- Job: carries both skids of a 3 kg underwater vehicle and ties its two side plates together. 160 a year.
- Datum: the vehicle's middle plane and the ground.
- Side plates: inner faces 39 mm each side of the middle, lower edges 52 up. Each has a blind pocket 2.5 deep, 10.2 along the vehicle and 7.2 high, centred 66.5 up, and 2.9 mm tapping screws at 56 and 66.5. The plates come off sideways.
- Skids: 31 across, axes 70 out and 15.5 up. An M4 screw points from each axis inwards and up at 48 degrees; its tip reaches 23 from the axis.
- Keep clear of a camera ring, radius 35 about a point 92 up, with a foot 20 wide reaching down to 54.
- A 5 mm cable passes 21 out and 61 up on each side and needs tying.
- Load: 50 N along the vehicle at one skid's axis.
- Salt water, stones.

The frame lies in one plane, so I rout it from 10 mm polypropylene, which adds almost no weight in water and does not corrode. The edge holes are drilled in a jig.

Each leg is 12 wide and runs along the skid screw's line, ending in a round seat that fits the skid. The 50 N bends it across its thickness: 50 x 34 / (12 x 10² / 6) = 8.5 MPa at the crossbar, against about 30 for the material.

The M4 screw would strip plain polypropylene after a few removals, so each leg is bored 4.9 for a threaded insert.

The tenons, 7 high and 2.5 long, take shear off the tapping screws. A round notch under each lets the cutter finish the shoulder. The uprights' inner corners are cut back and clear the camera ring by about 1 mm. The legs' upper edge stays 2.5 below the plates, so these slide off. A 3.4 hole in each upright takes a cable tie.

CAD program (build123d, mm):

```python
"""Leg frame, drawn lying flat: x to port from the vehicle's middle plane, y up from the ground, z through the sheet."""

from math import cos, radians, sin, tan
from build123d import *

SIDES = (-1, 1)  # starboard, port
PLATE_Y = 39
MEMBER_T = 10  # cross members
SKID_Y = 70
SKID_D = 31
SKID_Z = SKID_D / 2
LEG_ANGLE = 48
LEG_W = 12
CROSSBAR_Z = 41
PILOT_D, PILOT_DEPTH = 2.2, 12  # for ST2.9 tapping screws
TIE_HOLE = 3.4
HORN_TIE_Y = 28.5
HORN_TIE_Z = 61
LEDGE_Z = 52
LEG_SCREW_ZS = (56, 66.5)
TENON_L = 2.5
TENON_NOTCH = 2.2
LEG_TENON = (LEG_SCREW_ZS[1], 7)
INSERT_D = 5
INSERT_L = 8


def rounded(corners):
    """A polygon of (x, y, corner radius)."""
    area = sum(a[0] * b[1] - a[1] * b[0] for a, b in zip(corners, corners[1:] + corners[:1]))
    with BuildSketch() as sketch:
        Polygon(*[c[:2] for c in (corners if area > 0 else corners[::-1])], align=None)
        for x, y, r in corners:
            if r:
                fillet(sketch.vertices().sort_by_distance((x, y, 0))[0], r)
    return sketch.sketch


def both_sides(corners):
    return corners + [(-x, y, r) for x, y, r in reversed(corners)]


def tenoned(outline, middle, width, shoulders=SIDES):
    """A cross member's outline with a tenon at each end; a round notch in each shoulder lets the cutter finish its cheek."""
    with BuildSketch() as sketch:
        add(outline)
        with Locations(*[(side * PLATE_Y, middle) for side in SIDES]):
            RectangleRounded(2 * TENON_L, width, 0.6)
        with Locations(*[(side * PLATE_Y, middle + up * (width / 2 + TENON_NOTCH)) for side in SIDES for up in shoulders]):
            Circle(TENON_NOTCH, mode=Mode.SUBTRACT)
    return sketch.sketch


ON_BASE = (Align.CENTER, Align.CENTER, Align.MIN)


def drill(at, along, d, depth, thread=None, thread_depth=None):
    """A hole from a point; a tapped one is drawn at its major diameter as deep as the thread."""
    with Locations(Plane(at, z_dir=along)):
        Cylinder(d / 2, depth, align=ON_BASE, mode=Mode.SUBTRACT)
        if thread:
            Cylinder(thread / 2, thread_depth or depth, align=ON_BASE, mode=Mode.SUBTRACT)


def edge_pilots(places, depth=PILOT_DEPTH, edge=PLATE_Y):
    """Pilot holes in both edges of a cross member, at (height, depth in the sheet)."""
    return [((side * edge, y, z), (-side, 0, 0), PILOT_D, depth + edge - PLATE_Y) for side in SIDES for y, z in places]


def on_leg(z, v):
    """The point at height z on a line v outboard of the leg's middle."""
    a = radians(LEG_ANGLE)
    return SKID_Y - (z - SKID_Z) / tan(a) + v / sin(a), z


LEG_WAY = {side: Vector(-side * cos(radians(LEG_ANGLE)), sin(radians(LEG_ANGLE)), 0) for side in SIDES}
TENON_Y, SHORT_PILOT = PLATE_Y + TENON_L, 10.7
LEG_HOLES = edge_pilots([(LEG_SCREW_ZS[0], MEMBER_T / 2)]) + edge_pilots([(LEG_SCREW_ZS[1], MEMBER_T / 2)], SHORT_PILOT, TENON_Y) + [
    (Vector(side * SKID_Y, SKID_Z, MEMBER_T / 2) + LEG_WAY[side] * 15, LEG_WAY[side], INSERT_D - 0.1, INSERT_L + 3) for side in SIDES]

top = LEG_TENON[0] + LEG_TENON[1] / 2
corners = [(*on_leg(CROSSBAR_Z - 5, -LEG_W / 2), 4), (*on_leg(SKID_Z, -LEG_W / 2), 0), (*on_leg(SKID_Z, LEG_W / 2), 0), (*on_leg(LEDGE_Z - 2.5, LEG_W / 2), 2),
           (PLATE_Y, LEDGE_Z - 2.5, 2.2), (PLATE_Y, top, 0), (28.5, top, 3), (24, top - 5, 4), (24, CROSSBAR_Z + 5, 4)]
with BuildPart() as part:
    extrude(tenoned(rounded(both_sides(corners)), *LEG_TENON, [-1]), MEMBER_T)
    with Locations(*[(side * SKID_Y, SKID_Z) for side in SIDES]):
        Hole(SKID_D / 2)
    with Locations(*[(side * HORN_TIE_Y, HORN_TIE_Z) for side in SIDES]):
        Hole(TIE_HOLE / 2)
    for hole in LEG_HOLES:
        drill(*hole)

result = part.part
```
